- Four setting wheels of a hand stamp turn on this axle.
- Datum: midway between the two legs that hold it. The legs are 0.8 mm steel with inner faces at ±15.2 mm and 3.7 mm holes.
- The wheels' bores are 3.8 mm at the narrowest, opening to 5.0 mm at the ends. A spring washer with a 4 mm bore sits beside the right leg.
- It goes in once the wheels stand between the legs, from the right, through all four wheels. Tight bands pull the wheels, which may lie up to 0.8 mm off line.
- Afterwards it must neither turn nor creep out, and no glue is allowed.
- Load: 19 N across it from the bands; none from printing.
- Ends may reach ±20 mm. Indoor use, inky fingers.
- Quantity: 200,000 a year. No machining line is available.

Cold-heading wire of C10C steel, 3.6 mm thick, needs only cutting, chamfering and knurl rolling, so no lathe is involved. Tumbling and nickel-chrome plating finish it.

The diameter leaves 0.2 mm of play in the wheels and 0.1 mm in the left leg. Even with all 19 N at mid-span, the stress is 19 x 30.4 / 4 / 4.6 = about 31 MPa.

A straight knurl 3.8 mm across and 1.2 mm long sits at the trailing end, centred 15.6 mm from the middle. It spans the right leg and bites by 0.1 mm in its hole. At the left leg it would have to pass the wheels' 3.8 mm bores first.

Chamfers of 0.3 mm reduce the tip to 3.0 mm. Against a 5.0 mm countersink it finds its way with up to 1.0 mm of offset, more than the 0.8 mm expected. At 35 mm long, it stands 1.5 mm out of each leg.

The model, in OpenSCAD:

```openscad
// Axle.

$fn = 96;

SHEET = 0.8;
FRAME_W = 32;
BORE = 3.8;
AXLE_PLAY = 0.2;
AXLE_L = 35;
AXLE_CHAMFER = 0.3;
AXLE_D = BORE - AXLE_PLAY;
KNURL_D = 3.8;
KNURL_L = 1.2;
KNURL_X = (FRAME_W - SHEET) / 2;

module axle() {
    hull() {
        cylinder(d = AXLE_D, h = AXLE_L - 2 * AXLE_CHAMFER, center = true);
        cylinder(d = AXLE_D - 2 * AXLE_CHAMFER, h = AXLE_L, center = true);
    }
}

module knurl() {
    translate([0, 0, KNURL_X - KNURL_L / 2])
        cylinder(d = KNURL_D, h = KNURL_L);
}

union() {
    axle();
    knurl();
}
```
